- Seals a service hatch on top of a robot's forearm, above the plugs of two motors.
- Datum: the middle of the window in the casting.
- The window is 216 × 84 mm with 30 mm corner radii. The surface round it is as cast, not machined.
- The hatch is a flat 2 mm steel plate, 240 × 108 mm with 6 mm corner radii, centred on the window.
- Ten M4 screws hold it: at ±114 and ±38 along on both long sides, ±48 across, and one in the middle of each short side.
- The room below must stay dry to IP67 under die spray and wash-down.
- The hatch is opened whenever a motor is changed, and the seal should survive that.
- 300 a year.

A thin sheet gasket can't follow an unmachined casting under a 2 mm plate that bends between its screws. I use closed-cell foam, which gives easily and soaks up no water. It is cut by laser as a flat frame.

The foam is 3 mm thick and is tightened down to 2 mm. That third of squeeze takes up the casting's unevenness without bowing the hatch.

Foam alone doesn't stop the screws at 2 mm. An M4 screw tightened to 1 N m pulls about 1.2 kN, and ten of them would crush the foam far past that third, so that it wouldn't spring back when the hatch is opened. So each screw passes through a steel sleeve 2 mm long, 6 mm outside and 4.3 mm in the bore, on which the hatch comes to rest. The gasket's ten holes are 6 mm wide to take the sleeves; a plain 4.5 mm clearance hole has no room for one.

The outside matches the hatch and the inside matches the window, so the frame is 12 mm wide along its straight sides. Each 6 mm hole sits in the middle of that width, with 3 mm of foam on both sides. At the corners the window's 30 mm radius leaves a broader land round the screws. The IP67 seal is to be tested with the hatch fitted.

The model, in CadQuery:

```python
"""Hatch gasket. Closed-cell EPDM foam, drawn 3 thick, before it is squeezed.

The origin is the centre of the robot's wrist, with x along the forearm and z up. The middle of the window lies at x = 286, y = -2, and the casting's face at z = 69.
"""

import cadquery as cq


def grid(xs, ys):
    return [(x, y) for x in xs for y in ys]


def slab(x0, x1, y0, y1, radius):
    """A sheet of foam on the casting's face, with rounded corners."""
    return (
        cq.Workplane("XY", origin=(0, 0, HATCH_FACE))
        .moveTo((x0 + x1) / 2, (y0 + y1) / 2)
        .rect(x1 - x0, y1 - y0)
        .extrude(FOAM)
        .edges("|Z")
        .fillet(radius)
    )


HATCH_FACE = 69
HATCH_WINDOW = (178, 394, -44, 40)
HATCH_RIM = 12
HATCH_CORNER = 30
FOAM = 3
HATCH_SLEEVE = 6  # outside of the steel sleeve round each screw; the hatch comes to rest on it
HATCH_OUTLINE = [v + out * HATCH_RIM for v, out in zip(HATCH_WINDOW, (-1, 1, -1, 1))]
HATCH_ROW, HATCH_SIDES = range(HATCH_OUTLINE[0] + 6, HATCH_OUTLINE[1], 76), (HATCH_OUTLINE[2] + 6, HATCH_OUTLINE[3] - 6)
HATCH_SCREWS = grid(HATCH_ROW, HATCH_SIDES) + grid((HATCH_ROW[0], HATCH_ROW[-1]), [sum(HATCH_SIDES) / 2])

result = (
    slab(*HATCH_OUTLINE, 6)
    .cut(slab(*HATCH_WINDOW, HATCH_CORNER))
    .pushPoints(HATCH_SCREWS)
    .circle(HATCH_SLEEVE / 2)
    .cutBlind(FOAM)
)
```
